- A bridge of 110 kg, moving at 300 mm/s, is caught at each end of its travel by a hydraulic damper. This piece is what the damper meets.
- It sits on the upright edge of the bridge's aluminium saddle. The edge is 20 high and may be tapped M5, up to 15 deep.
- Datum: the saddle's middle, and the face of that edge. The contact face must stand 215 from the middle, toward the damper.
- The damper's head is 12 across. Its axis is 14 out from the edge's face, at mid-height.
- Load: about 380 N on average over 25 of stroke, along the travel.
- Room: 10 above the edge, and 40 outward.
- Two per machine, 600 a year.

A plain block does this. It stands 24 out from the saddle, so the damper's head, which covers 8 to 20, lands wholly on its end. Its height of 20 matches the saddle's edge.

The 30 of length along the travel gives room for two M5 screws 16 apart, in line with the blow. The damper pushes 14 off the seat, so it tries to tip the block with 380 × 14 = 5,300 N mm. The far screw, 23 from the block's edge, sees some 230 N of that. Friction under two tight M5 screws, around 1,500 N, carries the push itself without a dowel.

6061 flat bar already has two of the three sizes. The piece is sawn to 24, gets its two through holes in a jig, and is tumbled.

The part in build123d (millimetres):

```python
"""Stop lug. z = 0 is its seat on the saddle's edge, and z points outward; x runs along the travel from the lug's own middle, 200 from the saddle's."""

from collections import namedtuple
from build123d import *

LUG_L, LUG_W, LUG_H = 30, 24, 20  # the dampers meet these
Z = Vector(0, 0, 1)
UP = (Align.CENTER, Align.CENTER, Align.MIN)
DOWN = (Align.CENTER, Align.CENTER, Align.MAX)
CLEARANCE = {3: 3.4, 4: 4.5, 5: 5.5, 6: 6.6, 8: 9}
Holes = namedtuple("Holes", "places d depth pitch pilot sink reamed", defaults=[False])


def spot(point, normal=Z, along=None):
    """A place whose z points along the normal."""
    return Plane(origin=Vector(point), x_dir=along, z_dir=Vector(normal)).location


def lifted(places, by):
    return [place * Pos(0, 0, by) for place in places]


def plain(places, d, depth):
    return Holes(places, d, depth, 0, 0, 0)


def clear(places, thread, depth):
    return plain(places, CLEARANCE[thread], depth)


def drill(*groups):
    """Cuts groups of holes from the part that is being built."""
    for holes in groups:
        with Locations(*lifted(holes.places, 0.5)):
            Cylinder(holes.d / 2, holes.depth + 0.5, align=DOWN, mode=Mode.SUBTRACT)
            if holes.pilot:
                Cylinder((holes.d - holes.pitch) / 2, holes.pilot + 0.5, align=DOWN, mode=Mode.SUBTRACT)
            if holes.sink:
                Cone(holes.d / 4, holes.sink / 2 + 0.5, holes.sink / 2 + 0.5 - holes.d / 4, align=DOWN, mode=Mode.SUBTRACT)


LUG_SCREWS = [spot((x, 0, LUG_W)) for x in (-8, 8)]
LUG_HOLES = [clear(LUG_SCREWS, 5, LUG_W)]

with BuildPart() as lug:
    Box(LUG_L, LUG_H, LUG_W, align=UP)
    drill(*LUG_HOLES)

result = lug.part
```
